Design the open-topped watertight box in which an underwater robot's battery current is shared out to its drives.

Positions are from the box's middle.
- The board is 79 x 77 mm, with screw holes at (±22, ±34) and a free 9 mm hole in its centre. Solder pins stand 1.4 mm out below. It is fitted first, from above.
- Heavy leads are too stiff to bend inside. They run straight into clamps whose axes lie 8 mm above the board's top face: two from the left at y ±11, four from the front at x ±11 and ±33.
- Signal leads: one from the left at y 33, four from the rear. A relief valve goes on the right.
- All entries are M10 x 1 fittings that need 6.5 mm of wall.
- Shelf screws at (±46.5, ±45.5); a flat lid on top.
- 0.1 MPa outside, tested at 0.15 MPa.
- Yearly need: 5.

The stiff leads set the layout: every fitting must be in line with its clamp. The board stands on 9 mm studs and is 1.6 mm thick, so all twelve entries sit 18.6 mm up, and the heavy ones face their clamps.

The box is 104 x 102 x 42 mm, printed in PA12 with milled sealing faces, then painted. Its 12 mm rim holds twelve inserts and an O-ring groove, and leaves a mouth of 80 x 78 mm for the board.

Such a wide, low box is weak in its floor. At 4.5 mm thick and 96 mm across, that would bow between 0.8 and 2.5 mm at depth, depending on how firmly the walls hold it, with pins only 3.1 mm above. So a 7 mm post rises through the board's centre hole to the lid, and floor and lid prop each other. Even half the floor's load, 470 N, is only 12 MPa in the post. The side walls are low, and 3 mm is enough there.

The part in FreeCAD (millimetres):

```python
"""Supply box."""

import FreeCAD as App
import Part
from FreeCAD import Vector

BOTH = (-1, 1)
X, Y, Z = Vector(1, 0, 0), Vector(0, 1, 0), Vector(0, 0, 1)
PILOT = {2.2: 1.7, 2.9: 2.3}
INSERT_L = {3: 6, 4: 8}  # heat-set inserts, in holes 1 mm over the thread
BOX_WALL = 3
BOX_RIM_H = 10
BOX_R = 1.5
WIDE_RIM = 12
RIM_SCREW = 4.5
MOUTH_R = 3
GROOVE_W = 2.7
GROOVE_DEPTH = 1.5
GROOVE_LAND = 1.2
BOSS_D, BOSS_H, BOSS_PILOT = 8, 12, 9
PORT_HOLE = 10.3
PORT_SHANK = 12
PORT_L = 6.5
PORT_HEAD = 16
PORT_NUT = (14, 3)
PORT_FLATS, PORT_FLAT_PLAY = 8.8, 0.1  # across the shank of each socket, switch and valve, and in its hole
PORT_SPACING = 22  # at the least, which leaves a spanner's jaw 7 mm
SUPPLY = (104, 102, 42)
SUPPLY_FLOOR = 4.5
SUPPLY_BOARD_Z = 9
SUPPLY_STUDS = (44, 68)
SUPPLY_POST = 7
CLAMP_AXIS = 8
SUPPLY_ROW, MAIN_CLAMP_X, TRUNK_CLAMP_Y = [(k - 1.5) * PORT_SPACING for k in range(4)], -26, -27.5
MAIN_CLAMPS = {pole: (MAIN_CLAMP_X, y) for pole, y in zip(("minus", "plus"), SUPPLY_ROW[1:])}
TRUNK_CLAMPS = {name: (x, TRUNK_CLAMP_Y) for name, x in zip(("left minus", "left plus", "right plus", "right minus"), SUPPLY_ROW)}
SUPPLY_PLUGS = {"rear left": (-8, 18), "front left": (4, 18), "front right": (16, 18), "rear right": (28, 18), "link": (-25, 25), "leak": (0, 32)}
BOARD_T = 1.6


def grid(a, b, centre=(0, 0)):
    """The four corners of a hole pattern a x b."""
    return [(centre[0] + i * a / 2, centre[1] + j * b / 2) for i in BOTH for j in BOTH]


def level(points, z):
    return [(x, y, z) for x, y in points]


def rim_holes(size, across, along, centre=0):
    """Lid screws round a box: so many along each pair of sides, corners included."""
    w, d = size[0] - 2 * RIM_SCREW, size[1] - 2 * RIM_SCREW
    return [(w * (i / (across - 1) - 0.5), centre + d * (j / (along - 1) - 0.5)) for i in range(across) for j in range(along) if i in (0, across - 1) or j in (0, along - 1)]


def mouth_of(size, rim, r=MOUTH_R):
    return size[0] - 2 * rim, size[1] - 2 * rim, r


def grown(shape, by):
    """Width, length and corner radius of a rounded rectangle, so much further out."""
    return shape[0] + 2 * by, shape[1] + 2 * by, shape[2] + by


SUPPLY_FEET, SUPPLY_BOARD_HOLES = grid(SUPPLY[0] - 11, SUPPLY[1] - 11), grid(*SUPPLY_STUDS)
SUPPLY_RIM = rim_holes(SUPPLY, 4, 4)
SUPPLY_MOUTH = mouth_of(SUPPLY, WIDE_RIM)


def slab(xs, ys, zs):
    """A block between two values on each axis."""
    return Part.makeBox(abs(xs[1] - xs[0]), abs(ys[1] - ys[0]), abs(zs[1] - zs[0]), Vector(min(xs), min(ys), min(zs)))


def about(size, centre=0):
    return centre - size / 2, centre + size / 2


def rounded_slab(shape, zs):
    """A block with rounded upright edges, centred on the z axis."""
    w, d, r = shape
    block = slab(about(w), about(d), zs)
    upright = [e for e in block.Edges if abs(e.Vertexes[0].Z - e.Vertexes[-1].Z) > 1e-6]
    return block.makeFillet(r, upright)


def bosses(points, way, d, length):
    return [Part.makeCylinder(d / 2, length, Vector(p), way) for p in points]


def insert_holes(points, way, m):
    return bosses(points, way, m + 1, INSERT_L[m] + 2)


def band(shape, inside, outside, zs):
    """A strip round a rounded rectangle, between two distances from it."""
    return rounded_slab(grown(shape, outside), zs).cut(rounded_slab(grown(shape, inside), zs))


def seal_groove(mouth, top):
    return band(mouth, GROOVE_LAND, GROOVE_LAND + GROOVE_W, (top - GROOVE_DEPTH, top))


def port(point, way, piece="Signal penetrator"):
    """A fitting in a wall: its place on the outside, its way out."""
    return Vector(point), way, piece


def is_twisted(piece):
    """A hand turns a sleeve, knob or cap on these fittings, so flats hold them in the wall."""
    return piece.endswith(("socket", "switch", "valve"))


def port_hole(point, way, piece):
    hole = Part.makeCylinder(PORT_HOLE / 2, PORT_L, point, -way)
    if is_twisted(piece):
        # flats above and below
        hole = hole.common(slab(about(PORT_HEAD, point.x), about(PORT_HEAD, point.y), about(PORT_FLATS + PORT_FLAT_PLAY, point.z)))
    return hole


def ports(body, entries):
    """A pad, a hole and room for the nut of each fitting."""
    pads, holes = [], []
    for point, way, piece in entries:
        pads += bosses([point], -way, PORT_HEAD + 1, PORT_L)
        holes.append(port_hole(point, way, piece))
        holes += bosses([point - way * PORT_L], -way, PORT_NUT[0] + 1, PORT_SHANK - PORT_L)
    body = body.fuse(pads).removeSplitter()
    for hole in holes:
        body = body.cut(hole)
    return body.removeSplitter()


def open_box(size, mouth, rim, wall=BOX_WALL, floor=BOX_WALL):
    """Walls, floor and the rim that takes the O-ring and the lid's inserts."""
    w, d, h = size
    box = rounded_slab((w, d, BOX_R), (0, h))
    box = box.cut(slab(about(w - 2 * wall), about(d - 2 * wall), (floor, h - BOX_RIM_H)))
    box = box.cut(rounded_slab(mouth, (h - BOX_RIM_H, h)))
    box = box.cut(seal_groove(mouth, h))
    return box.cut(insert_holes(level(rim, h), -Z, 3))


SUPPLY_PORT_Z = SUPPLY_BOARD_Z + BOARD_T + CLAMP_AXIS
SUPPLY_PORTS = {
    "link": port((-SUPPLY[0] / 2, SUPPLY_ROW[-1], SUPPLY_PORT_Z), -X),
    **{pole: port((-SUPPLY[0] / 2, y, SUPPLY_PORT_Z), -X, "Power penetrator") for pole, (_, y) in MAIN_CLAMPS.items()},
    **{name: port((x, -SUPPLY[1] / 2, SUPPLY_PORT_Z), -Y, "Trunk penetrator") for name, (x, _) in TRUNK_CLAMPS.items()},
    **{name: port((x, SUPPLY[1] / 2, SUPPLY_PORT_Z), Y) for name, x in zip(SUPPLY_PLUGS, SUPPLY_ROW)},
    "relief": port((SUPPLY[0] / 2, 0, SUPPLY_PORT_Z), X, "Relief valve")}

studs = SUPPLY_BOARD_HOLES
box = open_box(SUPPLY, SUPPLY_MOUTH, SUPPLY_RIM, floor=SUPPLY_FLOOR)
box = box.fuse(
    bosses(level(SUPPLY_FEET, 0), Z, BOSS_D + 1, BOSS_H - 1)
    + bosses(level(studs, 0), Z, BOSS_D - 1, SUPPLY_BOARD_Z)
    + bosses([(0, 0, 0)], Z, SUPPLY_POST, SUPPLY[2])).removeSplitter()
box = box.cut(
    bosses(level(SUPPLY_FEET, 0), Z, PILOT[2.9], BOSS_PILOT - 1)
    + bosses(level(studs, SUPPLY_BOARD_Z), -Z, PILOT[2.9], BOSS_PILOT - 3))
box = ports(box, SUPPLY_PORTS.values())

result = box
Part.show(result)
```
